Each of a lute's three tuning pegs is a wooden taper that wedges in two bearings in the head. This is the one at the grip end, so we need 300 a year.

Measure along the peg's axis from the seat face in the head's cheek, outward positive. The cheek has a reamed 12 mm hole that opens into the string box at −8.5 mm, and a 15 mm spot face at the seat. The peg tapers 1 in 25 on its diameter. It measures 9.70 mm at the seat and grows outward; its straight taper ends at +10 mm. It must be able to move in by at least 5 mm as it wears.

The peg is pushed and twisted by hand, and friction holds 0.3 N m against a string pull of 61 N. The wood around it swells and shrinks with the seasons; the peg's seat must stay round.

A seat cut straight into the cheek would go oval as the wood moves, so I line the hole with brass. The bush is turned from bar, with the tapered bore and the outer seat cut in one chucking so that they run true to each other.

The bore has the peg's own 1 in 25 taper but is 0.04 mm smaller, 9.66 mm at the seat. The peg therefore grips 0.04 × 25 = 1 mm before its drawn position, which leaves metal for lapping each peg to its bush.

The outside is 11.98 mm, a glued fit in the 12 mm hole. It goes in 7.5 mm and stops 1 mm short of the string box. The wall is at least 1.1 mm. A flange 14.5 mm across and 3 mm thick takes the inward push on the spot face, and its outer edge is rounded by 1.2 mm. It leaves 10 − 3 = 7 mm of taper outside, enough for 0.28 mm of wear on the diameter.

CAD program (FreeCAD, mm):

```python
"""Large bush."""

import FreeCAD as App
import Part
from FreeCAD import Vector

TIGHT = 0.02
PEG_PAST = 22.5
PEG_TIP = 8
PEG_TAPER = 1 / 25
BUSH_SEAT, FLANGE_T, FLANGE_R, FLANGE_OVER = 20, 3, 1.2, 2.5
LARGE_BUSH = 12
BUSH_L = 7.5
BUSH_PLAY = 0.01


def peg_r(z):
    return (PEG_TIP + PEG_TAPER * z) / 2


def bush_profile(d, side):
    """From the seat of the flange outward; the bore has the peg's taper, and grips it."""
    inner, outer = (peg_r(PEG_PAST + side * (BUSH_SEAT + z)) - TIGHT for z in (-BUSH_L, FLANGE_T))
    seat, flange = d / 2 - BUSH_PLAY, (d + FLANGE_OVER) / 2
    return [(inner, -BUSH_L), (seat, -BUSH_L), (seat, 0), (flange, 0), (flange, FLANGE_T), (outer, FLANGE_T)]


points = [Vector(r, 0, z) for r, z in bush_profile(LARGE_BUSH, 1)]

profile = Part.Face(Part.makePolygon(points + points[:1]))
bush = profile.revolve(Vector(0, 0, 0), Vector(0, 0, 1), 360)

top_edges = [e for e in bush.Edges if e.CenterOfMass.z > FLANGE_T - 1e-6]
rim = max(top_edges, key=lambda e: e.Length)

result = bush.makeFillet(FLANGE_R, [rim])
Part.show(result)
```
